- Function: closes the front of a robot's battery case and holds the pack in against a foam pad at its far end, which is squeezed by 2 mm.
- Datum: the case's front face, its centre line, and the deck that it stands on.
- Case: 190 mm wide and 86 mm high outside. Side lips leave an opening 163 mm wide.
- Threads: four M3 in the lips, 86.5 mm to each side of the centre line, at heights of 9 and 77 mm.
- Pack: 160 mm wide. Its front is level with the case's front face, and it pushes outward with up to 33 N.
- A technician takes the door off with one key, and the robot's payload stays on.
- Indoors, dry. 300 a year.

The pack's front is level with the case, so a flat plate both closes the opening and holds the pack. It needs no folds and no latch. It is laser cut from 1.5 mm DC01 steel and powder coated.

Between screws 173 mm apart, a spread load of 33 N bows it by about 0.5 mm, which the foam behind the pack takes up. A 1 mm plate would bow by about 1.5 mm, most of the squeeze in a soft pad.

The plate is 189 x 84 mm, and stands 1 mm above the deck and 1 mm below the case's top. It neither scrapes on the deck nor sticks out past the case. Its corners have a 2 mm radius. The holes are 4 mm for M3 screws, because the threads sit in folded lips whose position varies more than a laser-cut hole's.

CAD program (FreeCAD, mm):

```python
"""Battery door, drawn lying on its inner face: y = 0 is the deck and y runs up the case, x = 0 is the centre line, and z runs outward from the case's front face.

The heights in the constants are measured from the floor that the robot drives on.
"""

import FreeCAD as App
import Part
from FreeCAD import Vector

SIDES = (-1, 1)
THIN = 1.5
WIDE = {3: 4, 4: 5.2, 5: 6.5}  # where folds or welds lie between the screws
DECK_Z = 103
DECK_T = 3
DECK_TOP = DECK_Z + DECK_T
CASE_Y = 95
CASE_TOP = 192
CASE_SCREW_Y = 86.5
DOOR_SCREWS_Z = (115, 183)
DOOR_SCREWS = [(s * CASE_SCREW_Y, z) for z in DOOR_SCREWS_Z for s in SIDES]

width = 2 * CASE_Y - 1
door = Part.makeBox(width, CASE_TOP - DECK_TOP - 2, THIN, Vector(-width / 2, 1, 0))
door = door.makeFillet(2, [e for e in door.Edges if e.BoundBox.ZLength > THIN / 2])

holes = [Part.makeCylinder(WIDE[3] / 2, THIN + 2, Vector(y, z - DECK_TOP, -1)) for y, z in DOOR_SCREWS]
door = door.cut(holes)

result = door
Part.show(result)
```
